- This beam carries the whole rear running gear of a 108 kg delivery robot, behind its welded steel chassis.
- Datum: the rear face of the chassis bulkhead, at floor level.
- It starts on the bulkhead and lies on the floor for 115 mm, then leaves through the rear wall.
- On top it carries the bracket of a rocking axle: the base is 60 above the floor, 63 long, centred 260 behind the datum.
- Worst case, both rear wheels strike a kerb lip: about 3.06 kN up and 2.29 kN rearward, at axles 295 behind the datum and 24 below floor level.
- The swinging wheels leave 30 mm free on each side of the middle.
- Wet and gritty outdoors. One per robot, 30 a year.

The beam is a cantilever from the rear wall, with its front end held up by the bulkhead. Where it leaves the floor, the kerb blow bends it with 3.06 x 180 + 2.29 x 54 = 675 N m.

A closed box suits this: it also resists the twist when only one wheel is hit, and it comes as stock. Section 40 x 60 x 2.5 in S235 has about 7,350 mm³, so it sees 92 MPa in bending and 5 in tension, of 235. Its height of 60 brings the bracket to its level without packing, and its half width of 20 leaves 10 to the wheels.

I saw it square to 295. The tube then ends 3.5 behind the bracket's base, which leaves a ledge for the weld. There are no holes to weaken it. It is welded in and powder coated with the chassis. An open rear end lets in spray and grit, and the powder does not reach far down the bore, so the box rusts from inside. A steel plate of 37.5 x 57.5 x 2 therefore shuts that end, and makes the beam 297 long. It stops in the middle of the tube's wall, which leaves a ledge of 1.25 for a weld all round. I weld it on first, while hot air can still leave by the front end, which the bulkhead then shuts.

CAD program (CadQuery, mm):

```python
"""Spine. The origin is on the bulkhead's rear face, in the middle of the section, 30 above the floor; y runs to the rear."""

import cadquery as cq

BULKHEAD_T = 2
BULKHEAD_Y = 354
SPINE_W, SPINE_H, SPINE_WALL, SPINE_END = 40, 60, 2.5, 651
SPINE_CAP_T = 2  # a plate that is welded over the tube's rear end, and keeps wet grit out

tube = (
    cq.Workplane("XZ")
    .rect(SPINE_W, SPINE_H)
    .extrude(BULKHEAD_Y + BULKHEAD_T - SPINE_END)
    .edges("|Y")
    .fillet(2 * SPINE_WALL)
    .faces("<Y or >Y")
    .shell(-SPINE_WALL)
)

cap = (  # the cap stops in the middle of the wall, for its weld
    cq.Workplane("XZ")
    .workplane(offset=BULKHEAD_Y + BULKHEAD_T - SPINE_END)
    .rect(SPINE_W - SPINE_WALL, SPINE_H - SPINE_WALL)
    .extrude(-SPINE_CAP_T)
    .edges("|Y")
    .fillet(1.5 * SPINE_WALL)
)

result = tube.union(cap)
```
